- Lower face of the open slot through which a robot's lidar looks out; keeps splashes and litter from the works below. 2,000 a year.
- Datum: the lidar's axis, at the level of two frame edges that the part rests on, at x ±137 to 140. y rearward, z up.
- Lidar head: 44 mm wide, from z 8 upward; its view must stay free.
- Bumper: its lip ends at y -57 in front and x ±218 at the sides, with its underside at z -3. In the middle of the front the underside curves down, to z -5.4 at y -65. The bumper's sides run back to y 148. It moves back 8 mm and 4 mm to each side.
- Further back than y 162, side covers stand at x ±226 or more.
- Slot's rear wall: a wedge, nose at y 42, flanks at about 45° to x ±227, y 247. It stands at z 3, with bosses for 4.2 mm thread-forming screws at (±36, 71.5) and (±180, 210.5), open downward.

The part is a 3 mm ABS sheet that fills the gap between frame and wedge, so its top lies 5 mm under the lidar. Behind, it follows the wedge and runs 15 to 20 mm in under it, where four screws from below reach the bosses. The middle is left open, as the wedge covers it.

The front is shaped by the bumper's travel. The sheet's edge stands 9.5 mm behind the lip, so the lip can come back 8 mm without touching. That gap would let litter fall through, so a ledge 10.5 mm lower, at z -7.5, closes it. At rest the lip clears the ledge by over 4 mm. But its underside curves down ahead, and with the bumper pushed right back 2 mm is left in the middle. A ledge 1.5 mm higher would leave only 0.6 mm, which the scatter of two wide mouldings can use up. At the sides the edge keeps 5.5 mm, for 4 mm of travel.

The ledge runs on round both corners and along the sides, out to the end of the lip. If it ended with the straight front, at x ±185, litter could fall through a gap of 9 to 10 mm round each corner and 5.5 mm along each side. Behind the bumper's sides, from y 148 to the sheet's step at y 162, a hole 14 mm square would be open on each side too. So from y 142 the ledge reaches out to x ±225.5, like the sheet behind the step, and a wall closes it up to the step. The bumper's sides pass over it when they are pushed back, and stay 6 mm short of the wall.

A skirt 10.5 mm deep runs down behind the lip and carries the ledge. It stiffens the free edge and sheds water. Everything draws in one direction, so a simple two-part mould is enough.

CAD program (FreeCAD, mm):

```python
"""Slot floor. The brief's datum lies at (0, -164, 233) here; the axes point the same way."""

import math
import FreeCAD as App
import Part
from FreeCAD import Vector

Z = Vector(0, 0, 1)
SIDES = (1, -1)  # left, right
WALL = 3  # moulded covers
DRAFT = 1
PLATE = 3
CLEAR = {3: 3.4, 4: 4.5, 5: 5.5, 6: 6.6, 8: 9}  # clearance holes
FLOOR_Z = 236
WEDGE = [(0, -122), (12, -122), (22, -115), (227, 83)]
LEDGE_Y, LEDGE_Z, LEDGE_GROOVE_X = -221, 225.5, 90  # of the floor, under the bumper's lip
BUMPER_LIP = 22
BUMPER_TRAVEL = 8
FLANK_TRAVEL = 4  # a knock on a flank slides the bumper across its carrier
BUMPER_CORNER = [(204, -243), (224, -229), (238, -207), (240, 0)]


def mirrored(*points):
    return [(s * x, *rest) for s in SIDES for x, *rest in points]


FLOOR_SCREWS = mirrored((36, -92.5, FLOOR_Z), (180, 46.5, FLOOR_Z))


def outline(corners, z):
    """A closed wire at height z through corners (x, y)."""
    points = [Vector(x, y, z) for x, y in corners]
    return Part.makePolygon(points + points[:1])


def inset(corners, by):
    """The same corners, counterclockwise, moved inward."""
    points = [Vector(x, y, 0) for x, y in corners]
    moved = []
    for before, here, after in zip(points[-1:] + points, points, points[1:] + points[:1]):
        a, b = (here - before).normalize(), (after - here).normalize()
        p = here + Z.cross(a + b) * (by / (1 + a.dot(b)))
        moved.append((p.x, p.y))
    return moved


def both(half):
    """A symmetric outline from its half."""
    return [*half, *((-x, y) for x, y in half[::-1] if x)]


def prism(corners, start, end, draft=0):
    """An outline extruded from start to end; with draft it narrows toward the end."""
    if draft:
        far = inset(corners, abs(end - start) * math.tan(math.radians(draft)))
        return Part.makeLoft([outline(corners, start), outline(far, end)], True, True)
    return Part.Face(outline(corners, start)).extrude(Z * (end - start))


corner = inset(both(BUMPER_CORNER), BUMPER_LIP + 1.5)
front, side = [(x - FLANK_TRAVEL, y + BUMPER_TRAVEL) for x, y in corner[:3]], corner[3][0] - FLANK_TRAVEL
lip, y = inset(both(BUMPER_CORNER), BUMPER_LIP)[:4], front[0][1]
edge = both([*front, (side, -2), (230, -2), (230, 5)])  # of the sheet, with its step
reach = prism(both([*lip, (225.5, lip[-1][1]), (225.5, 0.6)]), FLOOR_Z - WALL, LEDGE_Z - WALL, DRAFT)  # of the ledge: to the end of the lip, and further out behind the bumper's sides

sheet = prism(both([*front, (side, -2), (225.5, -2), (225.5, WEDGE[-1][1] - 3), (202, WEDGE[-1][1] - 3), (10, -102)]), FLOOR_Z - WALL, FLOOR_Z)
skirt = prism(edge, FLOOR_Z - WALL, LEDGE_Z - WALL, -DRAFT)  # skirt behind the bumper's lip, and the wall under the step
ledge = Part.makeBox(460, 235, WALL + 1, Vector(-230, -230, LEDGE_Z - WALL - 1))  # ledge
rim = skirt.fuse(ledge).common(reach)

for s in SIDES:
    rim = rim.cut(Part.makeBox(4, y - LEDGE_Y, 1, Vector(s * LEDGE_GROOVE_X - 2, LEDGE_Y - 1, LEDGE_Z - 1)))
rim = rim.cut(Part.makeCylinder(7 / 2, 1, Vector(0, (LEDGE_Y + y) / 2, LEDGE_Z - 1)))
rim = rim.cut(prism(inset(both([*front, (side, 20)]), 2.6), FLOOR_Z - WALL, LEDGE_Z - WALL - 1, -DRAFT))

part = sheet.fuse(rim).removeSplitter()
for p in FLOOR_SCREWS:
    part = part.cut(Part.makeCylinder(CLEAR[4] / 2, 2 * (PLATE + 1), Vector(*p) - Z * (PLATE + 1)))

result = part
Part.show(result)
```
